Two 8 mm tubes carry a spray head ahead of a drone, and a pair of these parts, 50 mm apart, grips them between a payload plate and the hull 26 mm above it; 200 are needed a year. With the datum on the plate's top at its centre line, the tubes run fore and aft at 17 mm to either side and 18 mm up, hull screws (M3) pass at 31 mm, the 70 mm wide plate has further 3.4 mm holes at 9.5 mm, and leads run through within 5 mm of the centre line between 6 and 20 mm up. The head weighs about 0.5 kg, 194 mm ahead of the front part, and its jet pushes back with 20 N, 70 mm below the tubes; at 2 g neither may shift a tube.

Weight and a level jet both tip the head nose down: 10 N × 194 mm + 20 N × 70 mm = 3.3 N·m. Over 50 mm that is 67 N on the rear block and, with the weight, 77 N on the front one, and the jet's 20 N must be held by grip alone.

The block is 6061, 70 x 26 x 8 mm, with two reamed 8 mm bores. A 2 mm slit runs inward from each bore to a 12 mm gap in the middle, which is open at the top and passes the leads. This leaves a jaw above each slit. An M3 screw from under the plate, at 9.5 mm, passes the lower part freely and threads into the 7 mm thick jaw. At 0.4 N·m it pulls with about 670 N (0.4 / (0.2 × 0.003)). Part of that only bends the jaw down to the tube, so the tubes must be a close sliding fit in the bores. The grip itself takes little: with a friction of 0.15 above and below the tube, the jet's 20 N on four bores needs 20 / (4 × 2 × 0.15) = 17 N of pressure at each.

Because the slits point inward, the hull screws at 31 mm go through solid metal. Tightening them does not change the grip, and taking the plate off the hull leaves the tubes clamped.

CAD program (build123d, mm):

```python
"""Rail block. The payload screws pass through its solid ends. The rail screws, at 0.4 N m, fix it on the plate and draw the inner jaws onto the rails."""

import math
from build123d import *

SIDES = [-1, 1]
M3_CLEAR = 3.4
COARSE = {2: 0.4, 3: 0.5, 4: 0.7, 5: 0.8}
LEAD_IN = 0.4
BELLY_Z = 327
PLATE_Z = 299
PLATE_T = 2
PLATE_HALF = 35
HANGER_T = 8
HANGER_SCREW_Y = 31
RAIL_SCREW_Y, BLOCK_GAP, BLOCK_FLOOR = 9.5, 12, 4  # the rail blocks' jaws point inward, to a gap for the leads
HANGER_H = BELLY_Z - PLATE_Z - PLATE_T
RAIL_Y = 17
RAIL_Z = 319
RAIL_D = 8


def tan(a):
    return math.tan(math.radians(a))


UP = (0, 0, 1)
DOWN = (0, 0, -1)
BACK = (-1, 0, 0)


def facing(at, way):
    """A place whose z points that way."""
    return Plane(at, z_dir=way).location


def turned(profile, at=(0, 0, 0), way=UP):
    """A body of revolution from (radius, height) points."""
    return facing(at, way) * Solid.revolve(Face(Wire.make_polygon([(r, 0, h) for r, h in profile])), 360, Axis.Z)


def hole(at, along, d, depth, **more):
    """A drilled hole, depth at its full diameter. more: flat (bottom), through, countersink, ream."""
    return dict(at=tuple(at), along=tuple(along), d=d, depth=depth, **more)


def tapped(at, along, size, thread, depth=None, pitch=None, d=None, **more):
    pitch = pitch or COARSE[size]
    return hole(at, along, d or round((size - pitch) * 20) / 20, depth or thread + 3 * pitch, tap=size, tap_depth=thread, pitch=pitch, **more)


def tapped_through(at, along, size, depth):
    return tapped(at, along, size, depth, depth, through=True)


def bores(holes):
    """What the holes take away: threads at their major diameter, blind drills with their point."""
    found = []
    for h in holes:
        r, depth = h["d"] / 2, h["depth"]
        wall = [(h["tap"] / 2, 0), (h["tap"] / 2, h["tap_depth"])] if "tap" in h else [(r, 0)]
        if "countersink" in h:
            wall[:1] = [(h["countersink"] / 2, 0), (wall[0][0], h["countersink"] / 2 - wall[0][0])]
        if h.get("tap_depth", 0) < depth:
            wall += [(r, h["tap_depth"]), (r, depth)] if "tap" in h else [(r, depth)]
        point = 0 if h.get("flat") or h.get("through") else r / tan(59)
        found.append(turned([(0, 0), *wall, (0, depth + point)], h["at"], h["along"]))
    return found


def cut(*shapes):
    for shape in shapes:
        add(shape, mode=Mode.SUBTRACT)


RAIL_RISE, SLIT_W = RAIL_Z - PLATE_Z - PLATE_T, 2
PAYLOAD_HOLES = [hole((0, s * HANGER_SCREW_Y, HANGER_H), DOWN, M3_CLEAR, HANGER_H, through=True) for s in SIDES]
JAW_T = HANGER_H - RAIL_RISE - SLIT_W / 2
RAIL_BLOCK_HOLES = PAYLOAD_HOLES + [h for s in SIDES for h in (hole((0, s * RAIL_SCREW_Y, 0), UP, M3_CLEAR, RAIL_RISE - SLIT_W / 2, through=True), tapped_through((0, s * RAIL_SCREW_Y, HANGER_H), DOWN, 3, JAW_T))]
RAIL_HOLES = [hole((HANGER_T / 2, s * RAIL_Y, RAIL_RISE), BACK, RAIL_D, HANGER_T, through=True, ream=True, countersink=RAIL_D + 2 * LEAD_IN) for s in SIDES]

with BuildPart() as block:
    with BuildSketch(Plane.YZ) as face:
        with Locations((0, HANGER_H / 2)):
            RectangleRounded(2 * PLATE_HALF, HANGER_H, 2)
        with Locations((0, BLOCK_FLOOR)):
            RectangleRounded(BLOCK_GAP, 2 * HANGER_H, 4.2, align=(Align.CENTER, Align.MIN), mode=Mode.SUBTRACT)
        with Locations((0, RAIL_RISE)):
            Rectangle(2 * RAIL_Y, SLIT_W, mode=Mode.SUBTRACT)
    extrude(face.sketch, HANGER_T / 2, both=True)
    cut(bores(RAIL_BLOCK_HOLES + RAIL_HOLES))

result = block.part
```
